- An oval piston for a gripper cylinder of 24 x 20 mm, 1,000 a year. Datum: its underside, closed, Z up. It moves 4.5 mm down on to the cylinder floor.
- Rod: 6.97 mm, guided elsewhere, its end at Z 22, with an M3 thread for a countersunk screw from above.
- Spring: 14.6 mm outside, standing on the floor at Z −4.5. It must be 24.5 mm long when closed, and pushes with 87 to 120 N.
- Top stop: a flat face at Z 5.6 with a 20 mm round pocket in it, roof at Z 24.5.
- Gasket: a rubber ring with an opening of 24.6 x 20.6 mm, from Z 4.85 up. Squeezed, it bulges inward up to 0.6 mm.
- Seal: four-lobed ring, 18.77 x 1.78 mm.
- Magnet: ring 19 x 17 x 3 mm, on top of the flange.
- Air at up to 6.5 bar on either side, 225 mm/s.

The spring needs 24.5 mm of length but the flange has only 5.6 mm of height, so the piston carries the spring in a cup, 15 mm in bore and 20 mm deep. The cup is 16.9 mm outside, which also centres the magnet. Its 0.95 mm wall sees 0.65 x 8 / 0.95 = 5.5 MPa from the air.

I mill it from 6061-T6 bar and hard anodise it; the piece is light and little stressed.

The rod does the guiding. The flange is therefore cut 0.12 mm clear of the bore all round, and only the seal touches. The seal's groove leaves 1.5 mm of depth to the bore, a squeeze of 16%. A seat 2 mm deep in the top of the cup centres the piston on the rod.

The top 1 mm of the flange is cut back 0.5 mm all round to clear the bulging gasket. That leaves only 0.5 mm of land above the seal groove, which I accept.

CAD program (build123d, mm):

```python
"""Piston."""

from math import radians, tan
from build123d import *

DRILL_POINT = 140
MOUTH = 0.15  # chamfer at a hole's mouth
LEAD_IN = 0.3  # chamfer where a piece is fed in
M3_CLEAR = 3.4
BODY_H = 31
BORE_L, BORE_W = 24, 20
FLOOR_Z = 16
ROD_SIZE = 7
STROKE = 4.5
TONGUE_H = 4.9
PISTON_PLAY = 0.12  # a side: the rod guides the piston, and only its seal touches the bore
PISTON_Z = FLOOR_Z + STROKE
PISTON_T = BODY_H - TONGUE_H - PISTON_Z
REBATE_W, REBATE_H = 0.5, 1  # round the flange's top, which rises into the gasket: room for the rubber's bulge
PISTON_H, CUP_D, CUP_BORE, CUP_DEPTH, CUP_CHAMFER = 24, 16.9, 15, 20, 1
PILOT_D, PILOT_DEPTH = ROD_SIZE + 0.01, 2  # centres the piston on the ground rod
SEAL_DEPTH = 1.5
SEAL_GROOVE_W = 2.2
SEAL_Z = 3
PISTON_SINK_D = 6.72
BASE = (Align.CENTER, Align.CENTER, Align.MIN)


def drill_tip(d):
    return d / 2 / tan(radians(DRILL_POINT / 2))


def drill(spots, toward, *steps, mouth=MOUTH, point=True):
    """Cuts a hole of (diameter, depth) steps at each spot of the face that looks `toward`."""
    r, depth = steps[0][0] / 2, 0
    outline = [(0, 0), (r + mouth, 0)] if mouth else [(0, 0)]
    for d, end in steps:
        outline += [(d / 2, -max(depth, mouth)), (d / 2, -end)]
        depth = end
    outline.append((0, -depth - point * drill_tip(steps[-1][0])))
    with BuildPart(mode=Mode.PRIVATE) as cutter:
        with BuildSketch(Plane.XZ):
            Polygon(*outline, align=None)
        revolve(axis=Axis.Z)
    with Locations(*[Plane(spot, z_dir=toward) for spot in spots]):
        add(cutter.part, mode=Mode.SUBTRACT)


with BuildPart() as piston:
    # Oval flange with its rebate and the seal's groove
    with BuildSketch():
        SlotOverall(BORE_L - 2 * PISTON_PLAY, BORE_W - 2 * PISTON_PLAY)
    extrude(amount=PISTON_T - REBATE_H)
    chamfer(piston.edges().group_by(Axis.Z)[0], LEAD_IN)
    with BuildSketch(Plane.XY.offset(PISTON_T - REBATE_H)):
        SlotOverall(BORE_L - 2 * (PISTON_PLAY + REBATE_W), BORE_W - 2 * (PISTON_PLAY + REBATE_W))
    extrude(amount=REBATE_H)
    with BuildSketch(Plane.XY.offset(SEAL_Z)):
        SlotOverall(BORE_L, BORE_W)
        SlotOverall(BORE_L - 2 * SEAL_DEPTH, BORE_W - 2 * SEAL_DEPTH, mode=Mode.SUBTRACT)
    extrude(amount=SEAL_GROOVE_W / 2, both=True, mode=Mode.SUBTRACT)

    # Cup for the spring, with the rod's seat and the screw's countersink
    with Locations((0, 0, PISTON_T)):
        Cylinder(CUP_D / 2, PISTON_H - PISTON_T, align=BASE)
    chamfer(piston.edges().group_by(Axis.Z)[-1], CUP_CHAMFER)
    drill([(0, 0, 0)], (0, 0, -1), (CUP_BORE, CUP_DEPTH), mouth=LEAD_IN, point=False)
    drill([(0, 0, CUP_DEPTH)], (0, 0, -1), (PILOT_D, PILOT_DEPTH), mouth=0, point=False)
    drill([(0, 0, PISTON_H)], (0, 0, 1), (M3_CLEAR, PISTON_H - CUP_DEPTH), mouth=(PISTON_SINK_D - M3_CLEAR) / 2, point=False)

result = piston.part
```
